- Joins the case of a joint drive to the sheet side plate of a robot arm's link. Datum: the drive's mounting face, z = 0, output toward +z.
- Drive: pilot 51.95 mm across and 3 high; M3 threads 8 deep on a radius of 41, at 67.5°, 112.5°, 247.5° and 292.5°, in ribs of 3 mm radius.
- Side plate: inner face at z = 5.5, 3 mm thick, 69 across at this end, with a laser-cut hole of 44. Six countersunk M3 screws come through it on a radius of 30, the first at 30°. On one of the arm's two such drives the plate runs on over the rib at 112.5°, and has a 6.5 mm hole there for a screw's head.
- Through the middle turns a boss 34 across, screwed to the output at z = 6.
- The next link's plate sweeps past at z = 9.
- Torque: 36 N m peak, either way.
- 600 a year.

Only 5.5 mm lies between drive and plate, and both screw patterns must fit in it, so this is a milled 6061 ring with two levels.

The outer flange is 4 mm thick, with four ears that follow the drive's ribs. M3 × 8 screws there get 4 mm of thread in the case. A 76 mm step carries on to 5.5 mm and gives the plate's screws their threads; it ends 0.25 mm short of the ear screws' heads. These rise to z = 7, past the plate's inner face, but stand outside its round end or in its 6.5 mm hole. If the front takes all the torque, each ear screw sees 36 / (4 × 0.041) = 220 N and each plate screw 200 N.

A 52 mm seat centres it on the drive. The spigot toward the plate is 43.2 mm, 0.4 mm slack all round, because a laser-cut hole is no fit and the countersunk screws do the centring. It ends at z = 8, clear of the sweeping plate. The 36 mm bore leaves 1 mm round the turning boss.

The model, in OpenSCAD:

```openscad
// Front adapter.

$fn = 192;
eps = 0.01;

CLEAR_3 = 3.4;
LEAD_IN = 0.4;
BIG_R = 41;
RIB_R = 3;
RIB_START = 22.5;
BIG_PILOT_D = 52;
BIG_PILOT_H = 3;
BIG_FACE = 24;  // from the arm's middle to the mounting face
INSIDE = 29.5;
UPPER_BORE = 44;
UPPER_BOLT_R = 30;
UPPER_BOLT_D = 3;
ADAPTER_FLANGE = 4;
ADAPTER_STEP_R = 38;
ADAPTER_BORE = 36;
PILOT_H = 2.5;
BLEND = 3.3;
LASER_PLAY = 0.4;  // round a pilot in a laser-cut hole; the countersunk screws centre the plate
PILOT_SPIGOT_D = UPPER_BORE - 2 * LASER_PLAY;
PILOT_SEAT = BIG_PILOT_H + 0.1;

function ring(r, count, start = 0) =
    [for (k = [0 : count - 1]) let (a = start + 360 / count * k) r * [cos(a), sin(a)]];

RIBS = ring(BIG_R, 8, RIB_START);
EARS = [for (p = RIBS) if (abs(p.y) > BIG_R / 2) p];  // the four ribs away from the sockets
ADAPTER_H = INSIDE - BIG_FACE;
UPPER_BOLTS = ring(UPPER_BOLT_R, 6, 30);

module bores(points, d, z0, z1) {
    for (p = points)
        translate([p.x, p.y, z0 - eps])
            cylinder(h = z1 - z0 + 2 * eps, d = d);
}

// A round boss from z = 0 with a lead-in at its top.
module spigot(d, h) {
    cylinder(h = h - LEAD_IN, d = d);
    translate([0, 0, h - LEAD_IN])
        cylinder(h = LEAD_IN, r1 = d / 2, r2 = d / 2 - LEAD_IN);
}

// A round seat, open at z = 0, with a lead-in at its mouth.
module seat(d, depth) {
    translate([0, 0, -eps]) {
        cylinder(h = depth + eps, d = d);
        cylinder(h = LEAD_IN + eps, r1 = d / 2 + LEAD_IN + eps, r2 = d / 2);
    }
}

module eared_outline() {
    // the ears' roots are rounded
    offset(r = -BLEND) offset(delta = BLEND) {
        circle(BIG_R);
        for (p = EARS)
            translate(p) circle(RIB_R);
    }
}

difference() {
    union() {
        linear_extrude(ADAPTER_FLANGE) eared_outline();
        cylinder(h = ADAPTER_H, r = ADAPTER_STEP_R);
        spigot(PILOT_SPIGOT_D, ADAPTER_H + PILOT_H);
    }
    bores([[0, 0]], ADAPTER_BORE, 0, ADAPTER_H + PILOT_H);
    seat(BIG_PILOT_D, PILOT_SEAT);
    bores(EARS, CLEAR_3, 0, ADAPTER_FLANGE);
    bores(UPPER_BOLTS, UPPER_BOLT_D, 0, ADAPTER_H);
}
```
